The link joins the handle of a circuit breaker to the latch that closes the contacts. It pushes with up to 35 N, for years while the breaker is on, and swings as the handle turns 84°.

Both holes are 1.8 mm in diameter, parallel, and open toward the cover. Their axes must be held 11.71 mm apart, which sets how far the toggle loads the contact spring. Depths from the breaker's mid-plane:

- **Handle:** face at 5.2, blind hole down to 1.6.
- **Latch:** face at 5.1, hole right through to 2.9. A post of the part beneath passes under this hole at 2.8.
- **Cover:** its inner wall is at 7.6 and closes the space above.

It is laid in from the cover's side during assembly, and nobody can oil or reach it later. Plan for 2,000,000 a year.

Two parallel holes that open the same way suit a staple of bent wire: it drops in, and the cover keeps it there.

- **Wire:** 1.6 mm stainless steel 304, which leaves 0.2 mm of play in the holes and needs no plating.
- **Strength:** the span runs 2.9 mm above the middle of the handle's bearing, so the push also bends the wire: 35 x 2.9 / 0.40 = 250 MPa. Annealed 304 yields at about 210 MPa, so the wire is hard-drawn.
- **Span:** its top is at 7.3, 0.3 below the cover's wall. Neither leg can climb out, as they sit 3.2 and 1.7 mm deep. Its underside clears the handle by 0.5 mm.
- **Legs:** they are unequal. The handle's leg ends at 2.0, short of the hole's floor. The latch's leg ends at 3.4, 0.5 mm inside the hole, because the post passes directly beneath and nothing holds the link up: with the play in the holes it can sink 0.33 mm before its bend meets the rim of the latch's hole. A leg that almost filled the hole, down to 2.95, would then end at about 2.6, 0.2 mm below the post's top, and could catch on the post and keep the contacts from opening. At 3.4, sunk, and with the latch itself 0.1 mm lower, down on the post, the leg still clears the post by 0.17 mm.
- **Bends:** 1.6 mm radius at the wire's centre, so the wire is still almost straight where it enters each hole.

CAD program (FreeCAD, mm):

```python
"""Link. Of hard-drawn wire."""

from math import atan2, cos, degrees, hypot, radians, sin

import FreeCAD as App
import Part
from FreeCAD import Vector


def polar(radius, angle, about=(0, 0)):
    return about[0] + radius * cos(radians(angle)), about[1] + radius * sin(radians(angle))


def turned(point, angle, about=(0, 0)):
    return polar(hypot(*point), bearing((0, 0), point) + angle, about)


def bearing(a, b):
    return degrees(atan2(b[1] - a[1], b[0] - a[0]))


def span(a, b):
    return hypot(b[0] - a[0], b[1] - a[1])


HUB = (60.5, -8.5)
SWING = 42
PIVOT = (48.5, 6)
CRANK, PAST_CENTRE, LINK_ARM, LINK_ANGLE = 4.5, 15, 8, -3  # 35 N in the link; at the grip it takes 8 N to switch on and 5 N to switch off
LINK_D, LINK_Z, LINK_END = 1.6, 6.5, 2
OVERTRAVEL = 10  # what play and the give of the warm mouldings leave of these degrees is the contacts' wipe
LINK_EYE = polar(LINK_ARM, LINK_ANGLE)
LINK_ON = turned(LINK_EYE, OVERTRAVEL, PIVOT)
CRANK_ANGLE = bearing(HUB, LINK_ON) + PAST_CENTRE - SWING  # from the grip
LINK_L = span(polar(CRANK, CRANK_ANGLE + SWING, HUB), LINK_ON)
LATCH_Z = (2.9, 5.1)
LATCH_END = LATCH_Z[0] + 0.5  # clears the post under the latch, though the link can sink by 0.33 and the latch by 0.1

# the bends have a radius of LINK_D
bend_z = LINK_Z - LINK_D
mid = LINK_D * cos(radians(45))

start = Vector(0, 0, LINK_END)
a1 = Vector(0, 0, bend_z)
a2 = Vector(LINK_D - mid, 0, bend_z + mid)
a3 = Vector(LINK_D, 0, LINK_Z)
b1 = Vector(LINK_L - LINK_D, 0, LINK_Z)
b2 = Vector(LINK_L - LINK_D + mid, 0, bend_z + mid)
b3 = Vector(LINK_L, 0, bend_z)
end = Vector(LINK_L, 0, LATCH_END)

path = Part.Wire([
    Part.LineSegment(start, a1).toShape(),
    Part.Arc(a1, a2, a3).toShape(),
    Part.LineSegment(a3, b1).toShape(),
    Part.Arc(b1, b2, b3).toShape(),
    Part.LineSegment(b3, end).toShape(),
])
profile = Part.Wire([Part.makeCircle(LINK_D / 2, start)])
link = path.makePipeShell([profile], True, False)

result = link
Part.show(result)
```
